Design the housing behind a robot's pedestal in which the outside cables meet the arm's harness.

Datum: the pedestal's flat rear face (x = 0, rearward positive), the robot's mid-plane (y = 0), the floor (z = 0).

- Pedestal face: about 158 wide, up to z = 105. M6 threads at y = ±66, z = 46 and 88. Its cable window is 112 × 50, centred at z = 62.
- The robot's foot lies below, up to z = 22. Floor bolts stand at x = −9, y = ±120, on spot faces 28 across, and need a socket wrench from above.
- Rear closing plate: 250 × 153, centred at z = 101.5, at x = 67. M4 screws at (y, z) = (±115, 35), (±115, 168), (0, 32), (0, 171).
- A 20 mm opening in the top at x = 45, y = 66, under a 40 mm square plate with four M4 screws at 31 mm pitch.
- An M4 earth screw inside, on bare metal.
- 200 a year, dry and dusty hall.

The box needs a wide mouth for the plate but must stay clear of the floor bolts. At full width from the pedestal, it would cover their spot faces, which reach x = 5. So it starts as a nose about 166 mm wide and flares to about 250 by x = 25. A wrench then drops straight down beside it.

That shape suits a sand casting in A356, poured with the mouth up. At 200 a year a pattern is cheap, and the 1° draft opens toward the mouth. Walls are 5 mm. In the nose, top and bottom are thicker, and the flaring sides are 4.6 mm at their thinnest. The floor is 9.5 mm thick and spot faced to 8 under the four M6 heads. A milled strip 16 mm wide gives the earth terminal bare metal.

Six bosses, about 13 mm wide at the mouth, take the plate's M4 threads. The middle two run the depth of the box and are 15 mm wide at the floor; the four in the corners begin on the flare. The top has a pad raised by 2 mm, so only the pad is milled for the small plate. The underside stays 3 mm above the foot. Nose, mouth and pad are milled in three set-ups, then the box is painted with its machined faces masked.

CAD program (FreeCAD, mm):

```python
"""Connector box. x runs rearward from the robot's turning axis, so the pedestal's rear face lies at x = 129; y and z are as in the brief."""

import math
import FreeCAD as App
import Part
from FreeCAD import Vector

PITCH = {2.5: 0.45, 3: 0.5, 4: 0.7, 5: 0.8, 6: 1, 8: 1.25}
TAP_DRILL = {2.5: 2.05, 3: 2.5, 4: 3.3, 5: 4.2, 6: 5, 8: 6.8}
CLEARANCE = {2.5: 2.7, 3: 3.4, 4: 4.5, 5: 5.5, 6: 6.6, 8: 9, 12: 14}
PANEL_SCREW = 10
DRILL_POINT = 140
DRAFT = math.tan(math.radians(2))
SPOT = 1.5  # depth of a spot face
PEDESTAL_REAR = 129
WINDOW_W, WINDOW_H, WINDOW_Z, WINDOW_CORNER = 112, 50, 62, 12  # the pedestal's cable window
BOX_REAR, BOX_BOTTOM, BOX_TOP, BOX_W, BOX_SHOULDER, BOX_NOSE_W, BOX_WALL, BOX_FLOOR = 196, 24, 179, 252, 154, 168, 5, 8
BOX_BOLTS, BOX_SPOT = [(y, z) for y in (-66, 66) for z in (46, 88)], 16
BOX_EARTH, BOX_EARTH_RUN = (25, 140), 24  # y, z of the earth screw, and the bare strip under its terminal
PANEL = 4
PANEL_BOLTS = [(y, z) for y in (-115, 115) for z in (35, 168)] + [(0, 32), (0, 171)]
HATCH_AT, HATCH, HATCH_PITCH, HATCH_HOLE, HATCH_PAD = (174, 66), 40, 31, 20, 2

X, Z = Vector(1, 0, 0), Vector(0, 0, 1)


def profile(points):
    """The half section of a round body, from (radius, height) points."""
    corners = [Vector(0, r, h) for r, h in points]
    return Part.Face(Part.makePolygon(corners + corners[:1]))


def thread_depth(d, engaged):
    """How deep the tap goes for a screw that enters so far."""
    return math.ceil(2 * (engaged + 2 * PITCH[d])) / 2


def drill_depth(d, engaged):
    """How deep the tap drill's point goes."""
    return math.ceil(2 * (thread_depth(d, engaged) + 1.6 * PITCH[d] + point_of(TAP_DRILL[d]))) / 2


def point_of(drill):
    return drill / 2 / math.tan(math.radians(DRILL_POINT / 2))


def tapped_hole(d, engaged):
    """A blind thread below z = 0, with the drill's hole and point under it."""
    thread, depth, r = thread_depth(d, engaged), drill_depth(d, engaged), TAP_DRILL[d] / 2
    section = profile([(0, 0.5), (d / 2, 0.5), (d / 2, -thread), (r, -thread), (r, point_of(2 * r) - depth), (0, -depth)])
    return section.revolve(Vector(0, 0, 0), Z, 360)


def facing_x(shape, x, y, z, turn=0):
    """A shape drawn in XY, turned about its z and set across x, with its y up."""
    rotation = App.Rotation(Vector(1, 1, 1), 120) * App.Rotation(Z, turn)
    return shape.transformed(App.Placement(Vector(x, y, z), rotation).toMatrix())


def rounded_rectangle(width, height, r):
    """A centred outline in XY."""
    a, b = width / 2 - r, height / 2 - r
    return Part.Wire([
        Part.makeCircle(r, Vector(a, b, 0), Z, 0, 90),
        Part.makeLine(Vector(a, b + r, 0), Vector(-a, b + r, 0)),
        Part.makeCircle(r, Vector(-a, b, 0), Z, 90, 180),
        Part.makeLine(Vector(-a - r, b, 0), Vector(-a - r, -b, 0)),
        Part.makeCircle(r, Vector(-a, -b, 0), Z, 180, 270),
        Part.makeLine(Vector(-a, -b - r, 0), Vector(a, -b - r, 0)),
        Part.makeCircle(r, Vector(a, -b, 0), Z, 270, 360),
        Part.makeLine(Vector(a + r, -b, 0), Vector(a + r, b, 0)),
    ])


def slot(run, r, h=0):
    """A slot's outline at height h, from a centre on the z axis to one at x = run."""
    return Part.Wire([
        Part.makeCircle(r, Vector(run, 0, h), Z, -90, 90),
        Part.makeLine(Vector(run, r, h), Vector(0, r, h)),
        Part.makeCircle(r, Vector(0, 0, h), Z, 90, 270),
        Part.makeLine(Vector(0, -r, h), Vector(run, -r, h)),
    ])


def box_section(x, inset=0):
    """The connector box across x: a narrow nose, flaring to its full width at the shoulder."""
    lean = DRAFT * (BOX_REAR - x) / 2 + inset
    flare = max(BOX_SHOULDER - x, 0) / (BOX_SHOULDER - PEDESTAL_REAR)
    outline = rounded_rectangle(BOX_W - (BOX_W - BOX_NOSE_W) * flare - 2 * lean, BOX_TOP - BOX_BOTTOM - 2 * lean - 4 * flare, 20 - inset)
    return facing_x(outline, x, 0, (BOX_TOP + BOX_BOTTOM) / 2 - 2 * flare)


def box_room(rear):
    """The inside of the box up to an x, with a boss for each panel screw."""
    room = Part.makeLoft([box_section(PEDESTAL_REAR + BOX_FLOOR + SPOT, BOX_WALL + 4), box_section(BOX_SHOULDER + 3, BOX_WALL), box_section(rear, BOX_WALL)], True, True)
    length = rear + 1 - PEDESTAL_REAR
    boss = Part.makeLoft([slot(16, 7.5), slot(16, 7.5 - length * math.tan(math.radians(1)), length)], True, True)
    bosses = []
    for y, z in PANEL_BOLTS:
        outward = math.degrees(math.atan2(math.copysign(1, z - (BOX_TOP + BOX_BOTTOM) / 2), y and math.copysign(1, y)))
        bosses.append(facing_x(boss, PEDESTAL_REAR, y, z, outward))
    return room.cut(bosses)


def box_outside():
    """The box with the hatch's pad."""
    top = BOX_TOP + HATCH_PAD
    outside = Part.makeLoft([box_section(x) for x in (PEDESTAL_REAR, BOX_SHOULDER, BOX_REAR)], True, True)
    ends = []
    for x, grow in ((HATCH_AT[0] - HATCH / 2 - 1, 1), (BOX_REAR, 2)):
        low, high = HATCH_AT[1] - HATCH / 2 - grow, HATCH_AT[1] + HATCH / 2 + grow
        ends.append(Part.makePolygon([Vector(x, y, z) for y, z in ((low, BOX_TOP - 4), (high, BOX_TOP - 4), (high, top), (low, top), (low, BOX_TOP - 4))]))
    return outside.fuse(Part.makeLoft(ends, True, True)).removeSplitter()


def hatch_screws():
    return [(HATCH_AT[0] + x * HATCH_PITCH / 2, HATCH_AT[1] + y * HATCH_PITCH / 2) for x in (-1, 1) for y in (-1, 1)]


box = box_outside().cut(box_room(BOX_REAR + 1))

window = Part.Face(rounded_rectangle(WINDOW_W, WINDOW_H, WINDOW_CORNER)).extrude(Vector(0, 0, BOX_FLOOR + 4))
box = box.cut(facing_x(window, PEDESTAL_REAR, 0, WINDOW_Z))

floor = PEDESTAL_REAR + BOX_FLOOR
holes = []
for y, z in BOX_BOLTS:
    holes.append(Part.makeCylinder(CLEARANCE[6] / 2, BOX_FLOOR + 1, Vector(PEDESTAL_REAR - 1, y, z), X))
    holes.append(Part.makeCylinder(BOX_SPOT / 2, SPOT + 1, Vector(floor, y, z), X))

strip = Part.Face(slot(BOX_EARTH_RUN, BOX_SPOT / 2)).extrude(Vector(0, 0, SPOT + 1))
holes.append(facing_x(strip, floor, BOX_EARTH[0], BOX_EARTH[1] - BOX_EARTH_RUN, 90))
holes.append(Part.makeCylinder(2, BOX_FLOOR + 1, Vector(PEDESTAL_REAR - 1, *BOX_EARTH), X))

panel_hole = tapped_hole(4, PANEL_SCREW - PANEL)
for y, z in PANEL_BOLTS:
    holes.append(facing_x(panel_hole, BOX_REAR, y, z))

top = BOX_TOP + HATCH_PAD
holes.append(Part.makeCylinder(HATCH_HOLE / 2, 12, Vector(*HATCH_AT, top - 12)))
for x, y in hatch_screws():
    holes.append(Part.makeCylinder(2, 12, Vector(x, y, top - 12)))

result = box.cut(holes)
Part.show(result)
```
